- Backbone plate in the fuselage of a 25 kg survey drone. It carries tank, payload and batteries, and places the cross-frames.
- Datum: x forward, with the 6 mm firewall's front face at x -6; y from the middle.
- Firewall: two slots 20.2 wide at y ±30.
- Five 4 mm frames, rear faces at x 56, 332, 450, 604 and 827. They are threaded on from the ends and must find their places without measuring.
- Tank, 3.4 kg full, 218 long about x 199. Its sump, 74 across with its blend, hangs through at x 168.
- Payload, 3 kg: four M3 mounts at x 529 ±60, y ±50; a 62 mm lens looks down between them.
- Batteries, 3.2 kg, 165 x 130, about x 722.
- Vent hose, 8 mm, at x 30, y -20.
- Hull walls at y ±80.
- Landing: 4.4 g. Petrol may drip.
- 100 a year.

The plate must be light, stiff and accurate in outline, so it is laser-cut from 4 mm birch plywood. The wood is left bare; how it bears dripping petrol is to be tested.

The outline does the measuring. From the rear its width steps from 126 to 130, 134 and 138, then back to 130 and 126. Each frame's opening fits one step and stops on the next shoulder: three frames come from behind, two from ahead. Two 20 mm tabs enter the firewall.

The worst load is the full tank between the frames at 56 and 332: 3.4 kg x 9.81 x 4.4 = 147 N, or 6.0 N m if the plate is only propped there. Beside the 76 mm sump hole, two strips of 27 x 4 remain, which gives 42 MPa. Birch plywood bears roughly 60 along its face grain, but three-ply of 4 mm only some 10 across it. The plate must therefore be cut with the face grain along x.

So no window is wider than 76. The one at x 529 passes the lens, and the other three save weight. All have 20 mm corners, which spare the strips a notch.

CAD program (build123d, mm):

```python
"""Floor."""

from build123d import *

PLY = 4
THICK_PLY = 6
TAB = 20
CLEAR = {2.5: 2.9, 3: 3.4, 4: 4.5, 5: 5.5, 6: 6.6}
POD_REAR = -12
POD_VENTS = (30, 320)
POD_VENT_Y = 20
FRAMES = {"A": (56, PLY), "B": (332, PLY), "C": (450, PLY), "D": (604, PLY), "E": (827, PLY)}  # rear face and thickness
FLOOR_HALF = 65
FLOOR_STEP, FLOOR_STEPS = 2, {"A": -1, "B": 0, "C": 1, "D": 0, "E": -1}  # each frame slides on as far as a shoulder of the floor
SUMP_X = 168
SUMP_WINDOW = 76
VENT_HOSE_D = 8
CAMERA_X = 529
TRAY_PITCH = (120, 100)
PACK_X = 722
FLOOR_WINDOWS = ((245, 50), (393, 88), (CAMERA_X, 104), (PACK_X, 116))  # middle and length


def corners(pitch):
    return [(i * pitch[0] / 2, j * pitch[1] / 2) for i in (-1, 1) for j in (-1, 1)]


def plate(outline, thickness):
    with BuildPart() as part:
        extrude(outline, thickness, dir=(0, 0, 1))
    return part.part


VENT_AT = (POD_VENTS[0], -POD_VENT_Y)

rear, front = POD_REAR + THICK_PLY, sum(FRAMES["E"])
with BuildSketch() as outline:
    with Locations((rear, 0)):
        Rectangle(front - rear, 2 * (FLOOR_HALF - FLOOR_STEP), align=(Align.MIN, Align.CENTER))
    for behind, ahead in ("AE", "BD", "CD"):
        with Locations((sum(FRAMES[behind]), 0)):
            Rectangle(FRAMES[ahead][0] - sum(FRAMES[behind]), 2 * (FLOOR_HALF + FLOOR_STEP * (FLOOR_STEPS[behind] + 1)), align=(Align.MIN, Align.CENTER))
    with Locations((rear, -30), (rear, 30)):
        Rectangle(2 * THICK_PLY, TAB)
    with Locations((CAMERA_X, 0)):
        with Locations(*corners(TRAY_PITCH)):
            Circle(CLEAR[3] / 2, mode=Mode.SUBTRACT)
    for x, length in FLOOR_WINDOWS:
        with Locations((x, 0)):
            RectangleRounded(length, SUMP_WINDOW, 20, mode=Mode.SUBTRACT)
    for place, d in (((SUMP_X, 0), SUMP_WINDOW), (VENT_AT, VENT_HOSE_D + 0.5)):
        with Locations(place):
            Circle(d / 2, mode=Mode.SUBTRACT)

result = plate(outline.sketch, PLY)
```
